In a 24 V motor, wire is wound by needle into open iron slots. Something has to keep its enamel off the slot's floor and sides.

- Slot: floor at radius 26 mm, 3.9 mm wide, corner radius 0.75 mm. The sides open at 10° each, up to radius 38 mm, where the corners are rounded again.
- Length: 20 mm of iron with a 1 mm plastic plate at each end.
- The plates' ledges hold the outermost turns off the tooth tips.
- Two coils share the slot, and every square millimetre lost costs copper. The gross area is 72 mm².
- It goes in from the end before winding, and the coils then hold it.
- Winding near 125 °C, with short peaks above.
- 18 slots a motor, 216,000 liners a year.

Polyester film of 0.25 mm, formed hot over a mandrel, gives a stiff trough that keeps its shape while the needle passes. It takes about 26 mm × 0.25 mm = 6.5 mm² of the slot's 72 mm².

The section is a U with the slot's own floor width, 10° sides and 0.75 mm corners, so it lies flat against the iron. Its sides are 11.1 mm long and end near radius 36.9 mm, before the slot's upper corners begin. The last turns above that rely on the end plates' ledges.

It is 21.6 mm long. That covers the 20 mm of iron and reaches 0.8 mm into each plate, so no iron edge is bare, and it stays 0.2 mm below the plates' faces. Long stalls will age the film.

The part in build123d (millimetres):

```python
"""Slot liner. Polyester film formed to the slot on +x; its origin is the middle of its back's lower edge, 26 mm out from the motor's axis."""

from math import cos, radians, sin, tan
from build123d import *

slots = 18
tooth_w = 5.2
slot_floor_r = 26
slot_corner = 0.75
liner_t = 0.25
liner_l = 11.1
liner_h = 21.6
slot_pitch = 360 / slots


def polar(r, angle):
    return r * cos(radians(angle)), r * sin(radians(angle))


def slope(angle):
    return tan(radians(angle))


def slot_half_w(r):
    """Half the slot's width at r, between the teeth's parallel flanks."""
    return r * slope(slot_pitch / 2) - tooth_w / 2 / cos(radians(slot_pitch / 2))


floor_y = slot_half_w(slot_floor_r)
wall_x, wall_y = polar(liner_l, slot_pitch / 2)
with BuildPart() as liner:
    with BuildSketch():
        with BuildLine():
            FilletPolyline((wall_x, floor_y + wall_y), (0, floor_y), (0, -floor_y), (wall_x, -floor_y - wall_y), radius=slot_corner)
            offset(amount=liner_t, side=Side.LEFT, kind=Kind.INTERSECTION)
        make_face()
    extrude(amount=liner_h)

result = liner.part
```
